This part carries the tread of a small sumo robot's wheel and joins it to a gearmotor; the yearly need is 600. Distances run along the axle from the gearbox's outer face. The 3 mm shaft reaches 8 mm outward, with a flat 1 mm from its axis from 1.2 mm to the tip. A 0.5 mm thrust washer lies on the face and needs 0.1 mm of play. Inward, the gearbox and its clamp fill a 17.8 mm circle, and the chassis begins at 17.1 mm. Nothing may stand more than 8.6 mm outward. The silicone tread, 26.5 mm outside and at least 2 mm thick, should be at least 20 mm wide and is cast on, with a 2.6 mm hole through it, 2.6 mm outward, for a screw and its key. The motor stalls at 0.38 N m, and the wheel must come off with a hand tool.

A wheel outside the gearbox would have under 9 mm of width. I make the hub a cup instead, 22 mm long, that reaches back over the gearbox and stops 0.7 mm short of the chassis.

The cup's 19 mm bore clears the clamp by 0.6 mm all round, and its wall is 1.2 mm thick under the tread. The tread's seat is 21.4 mm across and 20.4 mm long, between two 23 mm flanges that the casting mould closes on. Silicone doesn't hold on smooth, bare aluminium, and the tread would work loose. So I have the seat knurled at 0.6 mm pitch, before the cup is bored, while the bar is still solid under the tool, and degreased and primed before the tread is cast. The knurl's 90° grooves are 0.3 mm deep and leave 0.9 mm of the wall. The model gives the knurl as a note, and the seat as a plain cylinder over its crests.

It is turned from 6061-T6 bar. Seat, cup and shaft bore are cut in one chucking, so that the tread runs true.

The web is 5 mm thick, and an M2.5 set screw through it bears on the shaft's flat. In a stall the edge of its 1.5 mm flat point sees about 0.38 N m / 0.75 mm = 510 N, which some 5 mm of thread carries. The screw sits sunk below the seat; it and its key enter through the tread's hole and a 2.6 mm relief, which a pin in the mould keeps open. Six 2.7 mm holes ring the web.

The model, in build123d:

```python
"""Hub. Its z runs outward from the cup's mouth; the gearbox's outer face lies at z = 16.4."""

from build123d import *

SHAFT_D = 3
# The tread's seat, HUB_D over the crests, is knurled at 0.6 pitch before the cup is bored, then primed; the knurl isn't drawn
HUB_L, HUB_D, FLANGE_D, FLANGE_T, HUB_CHAMFER = 22, 21.4, 23, 0.8, 0.2
CUP_D, WEB_T, BORE_CHAMFER = 19, 5, 0.3  # the cup reaches over the gearbox
HUB_HOLES, HUB_HOLE_D, HUB_HOLE_R = 6, 2.7, 6.5
SET_D = 2.5
SET_Z = 19
SET_RELIEF_D = 2.6
SET_RELIEF_L = 3
DOWN = (Align.CENTER, Align.CENTER, Align.MAX)

cup, seat, flange, c = HUB_L - WEB_T, HUB_D / 2, FLANGE_D / 2, HUB_CHAMFER
with BuildPart() as hub:
    with BuildSketch(Plane.XZ):
        Polygon((CUP_D / 2 + BORE_CHAMFER, 0), (flange - c, 0), (flange, c), (flange, FLANGE_T), (seat, FLANGE_T),
                (seat, HUB_L - FLANGE_T), (flange, HUB_L - FLANGE_T), (flange, HUB_L - c), (flange - c, HUB_L),
                (SHAFT_D / 2 + c, HUB_L), (SHAFT_D / 2, HUB_L - c), (SHAFT_D / 2, cup + BORE_CHAMFER), (SHAFT_D / 2 + BORE_CHAMFER, cup),
                (CUP_D / 2, cup), (CUP_D / 2, BORE_CHAMFER), align=None)
    revolve(axis=Axis.Z)
    with Locations((0, 0, HUB_L)):
        with PolarLocations(HUB_HOLE_R, HUB_HOLES, 180 / HUB_HOLES):
            Hole(HUB_HOLE_D / 2, WEB_T)
    with Locations(Location((seat, 0, SET_Z), (0, 90, 0))):
        Cylinder(SET_D / 2, seat, align=DOWN, mode=Mode.SUBTRACT)
        Cylinder(SET_RELIEF_D / 2, SET_RELIEF_L, align=DOWN, mode=Mode.SUBTRACT)

result = hub.part
```
